In a leg prosthesis, a turntable above the knee lets the shin swing aside. Its upper half has a flange that lies in a titanium cup, and a retainer must hold it there against 100 N·m of bending while it turns by hand. From the cup's rim as zero, upward: the cup's outside thread, M48 × 1, runs from −6 to −0.7 mm; a bronze washer, 37 × 42 mm, lies on the flange with its top at −0.05 mm; the turning neck is 36 mm in diameter. A tilting adapter comes down to +5.9 mm, and a cover leaves a 52.4 mm bore from −7 mm up. It sees water and grit. Make 2,000 a year.

The retainer is a threaded cap with a hole: a skirt that screws onto the cup and a lip that reaches in over the washer. It is turned from titanium grade 5, like the cup, so the wet thread has no galvanic pair.

The lip seats on the cup's rim. The 0.05 mm of end play is therefore set by the washers, not by how hard the ring is tightened. The lip is 5.45 mm thick, which stays under the tilting adapter. With 100 N·m the washer presses up with about 82 N/mm at its worst point, 4.5 mm from the skirt: roughly 73 MPa in the lip. The weak place is the skirt, 1.8 mm thick at the thread relief. Spread to its radius the load is 64 N/mm, 5.35 mm from the middle of its wall. If the skirt took all of that bending, it would see about 640 MPa, and 36 MPa of pull on top: some 680 MPa, below the 830 MPa yield but not far below. The lip, a stiff ring, takes a part of it. Walking repeats the load, and the relief is drawn with a sharp corner under the lip, just where bending and pull add up and a crack would start. That corner must get a 0.5 mm radius, for which the chamfer on the cup's rim leaves room, and this wall needs a fatigue test.

The bore is 36.2 mm, 0.1 mm clear of the neck all round, and the outside is 52 mm. The thread is 4.5 mm long with a 2 mm relief above it. It is locked with a strong threadlocker and its activator, since titanium alone cures it slowly; dry, the ring could work loose as the leg is turned and walked on, and let the flange out. Two holes, 3 mm wide and 2.5 mm deep, take a pin wrench from above.

CAD program (CadQuery, mm):

```python
"""Rotator ring. Heights are measured from the knee axis; the cup's rim, the brief's zero, is at z = 54.55."""

import cadquery as cq

DOME_BASE_R = 18
ROTATOR_RIM = 54.55
ROTATOR_RING = ((24, 48), (25.6, 48), (26, 48.4), (26, 59), (25, 60), (DOME_BASE_R + 0.1, 60), (DOME_BASE_R + 0.1, ROTATOR_RIM),
                (24.2, ROTATOR_RIM), (24.2, ROTATOR_RIM - 2), (24, ROTATOR_RIM - 2))
RING_WRENCH_R = 22


retainer = (
    cq.Workplane("XZ")
    .polyline(ROTATOR_RING)
    .close()
    .revolve(360, (0, 0), (0, 1))
    .faces(">Z")
    .workplane(origin=(0, 0, 0))
    .pushPoints([(0, RING_WRENCH_R), (0, -RING_WRENCH_R)])
    .hole(2 * 1.5, 2.5)
)

result = retainer
```
